Each drive unit of a surgical robot turns two shafts in a single-use instrument, and 160 of these driving gears are needed a year. The gear meshes with a stainless wheel of 20 teeth, module 1, 20° pressure angle and 6 mm width, its teeth thinned by 0.1 mm, at 25 mm between centres. It sits on a gear motor's 4 mm shaft, which stands 14 mm out of the motor's face and has a flat 0.5 mm deep over its outer 10 mm; the wheel's middle plane lies 6 mm from that face. The wheel needs up to 0.8 N m at 360° a second. Instruments are changed during the operation, so the wheel drops into mesh from the side, again and again, without lubrication on this side of the barrier.

Centres 25 mm apart and a 20-tooth wheel leave 30 teeth at module 1. The motor must then give 0.8 × 30 / 20 = 1.2 N m at the peak, and the tooth force is 0.8 N m / 10 mm = 80 N. Over a 6 mm face that bends the teeth with roughly 40 MPa, which free-cutting brass bears.

Brass also runs dry against stainless steel without seizing, and it turns and hobs quickly. The teeth are thinned by 0.1 mm, like the wheel's, which makes 0.2 mm of backlash, so that a wheel can drop in.

The 10 mm hub, 5 mm long, points away from the motor and ends flush with the shaft. There a key can reach its M3 set screw, which bears on the flat. The bore is reamed to 4.03 mm, a sliding fit that keeps the gear true. Three millimetres stay free between the teeth and the motor's face.

The part in CadQuery (millimetres):

```python
"""Pinion. z = 0 is the middle of its teeth, 6 mm from the motor's face, and z runs away from the motor."""

import math
import cadquery as cq

SLIP = 0.03
MODULE = 1
PINION_TEETH = 30
GEAR_WIDTH = 6
PINION_HUB = (10, 5)


def polar(radius, degrees):
    return radius * math.cos(math.radians(degrees)), radius * math.sin(math.radians(degrees))


def spur(teeth, module, z0, z1, backlash=0.1):
    """Involute teeth of 20 degrees, one of them on +x."""
    pitch, angle = module * teeth / 2, math.radians(20)
    base, tip, root = pitch * math.cos(angle), pitch + module, pitch - 1.25 * module

    def involute(r):
        a = math.acos(min(base / r, 1))
        return math.tan(a) - a

    def half(r):
        return math.degrees((math.pi * module / 2 - backlash) / (2 * pitch) + involute(pitch) - involute(r))

    profile = cq.Workplane("XY", origin=(0, 0, z0)).moveTo(*polar(root, -half(root)))
    for k in range(teeth):
        turn = 360 * k / teeth
        if k > 0:
            profile = profile.lineTo(*polar(root, turn - half(root)))
        profile = (
            profile.threePointArc(polar(pitch, turn - half(pitch)), polar(tip, turn - half(tip)))
            .lineTo(*polar(tip, turn + half(tip)))
            .threePointArc(polar(pitch, turn + half(pitch)), polar(root, turn + half(root)))
        )
    return profile.close().extrude(z1 - z0)


PINION_SCREW_Z = (GEAR_WIDTH + PINION_HUB[1]) / 2


def make_gear(teeth, shaft, hub):
    screw = cq.Workplane("YZ", origin=(0, 0, PINION_SCREW_Z)).circle(3 / 2).extrude(hub[0])
    return (
        spur(teeth, MODULE, -GEAR_WIDTH / 2, GEAR_WIDTH / 2)
        .faces(">Z")
        .workplane()
        .circle(hub[0] / 2)
        .extrude(hub[1])
        .faces(">Z")
        .workplane()
        .hole(shaft + SLIP)
        .cut(screw)
    )


result = make_gear(PINION_TEETH, 4, PINION_HUB)
```
